This part closes the heater stack under a stirrer's 120 mm square plate and carries the plate on its posts. Datum: the plate's axis and the underside of the stack's felt pad, z up, in mm.
- The pad, 112 square with 7 mm corners, presses down with about 50 N. Two sensor springs, 15.6 mm inside and 17.6 outside, add 6 N each.
- The pan's skirt has its inner faces at x ±58.8, with 3.4 mm holes for M3 screws at y ±30, z -5.2.
- Four M3 post studs point down at (±38, ±38); an M4 earth stud at (-46, -22).
- Passing through: 15 mm sensors at (0, ±42), 7.6 mm insulators at (-46, 22) and (46, -22), a 7 mm stud at (-48, 46).
- Magnets spin with their tops at z -4.2, within 25 mm of the axis. Their field must pass.
- 20 N anywhere on the plate, which runs at 250 °C.
- 20,000 a year.

Magnets turn just below and must work through this sheet, so it has to be non-magnetic, and it has to stay stiff at the plate's heat. I stamp it from 1 mm stainless 304. Eddy currents in it are also far weaker than in aluminium, so it brakes the magnets less. The 1 mm sheet leaves 3.2 mm above them.

The sheet is 112 mm square like the pad. Two tabs on each of two sides, 12 mm wide, fold down 9 mm inside the skirt with 0.15 mm to spare. Each has a drawn collar tapped M3. It gives 2.1 mm of thread, about four turns, where the bare sheet would give two.

The sensor holes are 15.4 mm, so each spring still lands on metal.

A 20 N load on the plate's corner puts 20/4 x (1 + 60/60 + 60/30) = 20 N on the nearest tab, 20.6 mm outside the posts. How far the sheet bends there is to be tested.

CAD program (OpenSCAD, mm):

```openscad
// Tray.

$fn = 96;
eps = 0.01;

PAN = 120;
PAN_TOP = 86;
PAN_T = 1.2;
SKIRT_SCREW_Y = 30;
SKIRT_SCREW_Z = 73.5;
LAYER = 112;  // upper mica, pressure plate, pad and tray
LAYER_R = 7;
MICA_T = 0.5;
PLATE_T = 1;
TRAY_T = 1;
PAD_T = 4;  // ceramic fibre felt, drawn free: the spring that holds the heater to the pan with about 50 N
PAD_SQUEEZE = 1;
WIRE_D = 0.3;
LEADS = [[-46, 22], [46, -22]];
CEILING = PAN_TOP - PAN_T;
CARD_Z = CEILING - 2 * MICA_T - WIRE_D;
MICA_Z = CARD_Z - WIRE_D - MICA_T;
PLATE_Z = MICA_Z - PLATE_T;
TRAY_TOP = PLATE_Z - PAD_T + PAD_SQUEEZE;
TAB_W = 12;  // each tab has a drawn collar, tapped M3
TAB_R = 1;
TAB_DROP = 9;
TAB_PLAY = 0.15;
COLLAR_H = 1.1;
SENSORS = [[0, 42], [0, -42]];
SENSOR_D = 15;
PAN_EARTH_AT = [-48, 46];  // a tapped stud, welded under the pan
PAN_EARTH_D = 7;
BEAD_HOLE = 8;
STUD_AT = [-46, -22];
POSTS = [for (x = [-38, 38]) for (y = [-38, 38]) [x, y]];

PAN_EARTH_HOLE = [PAN_EARTH_D + 0.6, [PAN_EARTH_AT]];
TRAY_HOLES = [
    [BEAD_HOLE, LEADS],
    [3, POSTS],
    [4, [STUD_AT]],
    [SENSOR_D + 0.4, SENSORS],
    PAN_EARTH_HOLE
];
TAB_X = PAN / 2 - PAN_T - TAB_PLAY;

// A square sheet of the hot plate's stack; holes: [diameter, places].
module layer(thickness, holes) {
    linear_extrude(thickness)
        difference() {
            offset(r = LAYER_R) square(LAYER - 2 * LAYER_R, center = true);
            for (h = holes)
                for (p = h[1])
                    translate(p) circle(d = h[0]);
        }
}

// A rectangle hanging from y = 0, with its two upper corners rounded.
module hanging(half_width, drop, r) {
    hull() {
        for (s = [-1, 1])
            translate([s * (half_width - r), -r]) circle(r);
        translate([-half_width, -drop]) square([2 * half_width, drop - r]);
    }
}

module section() {
    difference() {
        hanging(TAB_X, TAB_DROP, TAB_R + TRAY_T);
        translate([0, -TRAY_T]) hanging(TAB_X - TRAY_T, TAB_DROP, TAB_R);
    }
}

// The four bent tabs; their roots run into the sheet.
module tabs() {
    difference() {
        rotate([90, 0, 0])
            linear_extrude(2 * SKIRT_SCREW_Y + TAB_W, center = true) section();
        cube([PAN, 2 * SKIRT_SCREW_Y - TAB_W, PAN], center = true);
        cube([LAYER - 2 * TRAY_T, LAYER, PAN], center = true);
    }
}

// Places its children on the outer face of each tab, with z outwards.
module at_skirt_screws() {
    for (s = [-1, 1])
        for (y = [-SKIRT_SCREW_Y, SKIRT_SCREW_Y])
            translate([s * TAB_X, y, SKIRT_SCREW_Z - TRAY_TOP])
                rotate([0, s * 90, 0]) children();
}

difference() {
    union() {
        tabs();
        translate([0, 0, -TRAY_T]) layer(TRAY_T, TRAY_HOLES);
        at_skirt_screws()
            translate([0, 0, -TRAY_T - COLLAR_H])
                cylinder(h = COLLAR_H + TRAY_T / 2, r = (3 + TRAY_T) / 2);
    }
    at_skirt_screws()
        translate([0, 0, -TRAY_T - COLLAR_H - eps])
            cylinder(h = TRAY_T + COLLAR_H + 2 * eps, r = 1.5);
}
```
